Your part is the iron of a two-pole induction rotor, 20,000 a year. It closes the magnetic path inside the stator and holds an aluminium cage, which is cast straight into it.

The stator is 140 mm long, with a 40 mm bore and 24 slots that open to the bore. The running gap should be 0.25 to 0.35 mm a side. The shaft's seat is 17.53 mm in diameter and 140 mm long, and a 20 mm collar stops the core at its lower end. The core must grip the seat without a key.

The supply is 50 Hz and the rated torque 1.85 N m at about 2,800 rpm; short peaks reach twice that. Torque should be even round the turn. The molten aluminium must not run out at the outside. Everything works in mineral oil.

Alternating flux would heat a solid core, so this one is a stack of 0.5 mm M400-50A sheets, 280 over 140 mm, stamped and interlocked.

The outside is 39.4 mm, which gives a 0.3 mm gap in the 40 mm stator. The bore is 17.5 mm on a 17.53 mm seat, so the core is shrunk on and needs no key.

Eighteen drop-shaped slots take the cage. They reach from radius 12.0 to 18.9 mm and widen outward, so the teeth between them keep a constant 2.6 mm and carry the flux evenly. Deep slots give each bar about 17 mm² of aluminium, for low resistance. The slots are closed: a bridge of 0.75 mm, one and a half sheets, holds the melt in at the outside.

Over its length the stack twists by 15 degrees, exactly one stator slot (360 / 24). Each bar then passes a slot opening gradually, which evens out the torque.

The model, in FreeCAD:

```python
"""Rotor core."""

from math import cos, radians, sin

import FreeCAD as App
import Part
from FreeCAD import Vector

CORE_L = 140
STATOR_BORE = 40
AIR_GAP = 0.3
SLOTS = 24
BARS = 18
BAR_CENTRES = (13, 17.25)
ROTOR_TOOTH = 2.6
ROTOR_BORE = 17.5
SKEW = 360 / SLOTS
ROTOR_R = STATOR_BORE / 2 - AIR_GAP


def ring(bore, outside, height):
    return Part.makeCylinder(outside / 2, height).cut(Part.makeCylinder(bore / 2, height))


def rotor_bars():
    """Deep drop-shaped bars between parallel teeth keep the slip near 7%; they are skewed by one stator slot."""
    lean, flank, edges = radians(180 / BARS), [], []
    for centre, way in zip(BAR_CENTRES, (-1, 1)):
        r = centre * sin(lean) - ROTOR_TOOTH / 2
        x, y = centre - r * sin(lean), r * cos(lean)
        edges.append(Part.Arc(Vector(x, -y, 0), Vector(centre + way * r, 0, 0), Vector(x, y, 0)).toShape())
        flank.append((x, y))
    for side in (1, -1):
        edges.append(Part.LineSegment(*[Vector(x, side * y, 0) for x, y in flank]).toShape())
    profile = Part.Wire(Part.sortEdges(edges)[0])

    spine = Part.makePolygon([Vector(0, 0, 0), Vector(0, 0, CORE_L)])
    helix = Part.makeHelix(CORE_L * 360 / SKEW, CORE_L, 1)
    sweep = Part.BRepOffsetAPI.MakePipeShell(spine)
    sweep.setAuxiliarySpine(helix, True, 0)
    sweep.add(profile)
    sweep.build()
    sweep.makeSolid()
    bar = sweep.shape()
    return Part.makeCompound(
        [bar.rotated(Vector(0, 0, 0), Vector(0, 0, 1), i * 360 / BARS) for i in range(BARS)]
    )


stock = 0

core = ring(ROTOR_BORE - 2 * stock, 2 * (ROTOR_R + stock), CORE_L)
core = core.cut(rotor_bars())

result = core
Part.show(result)
```
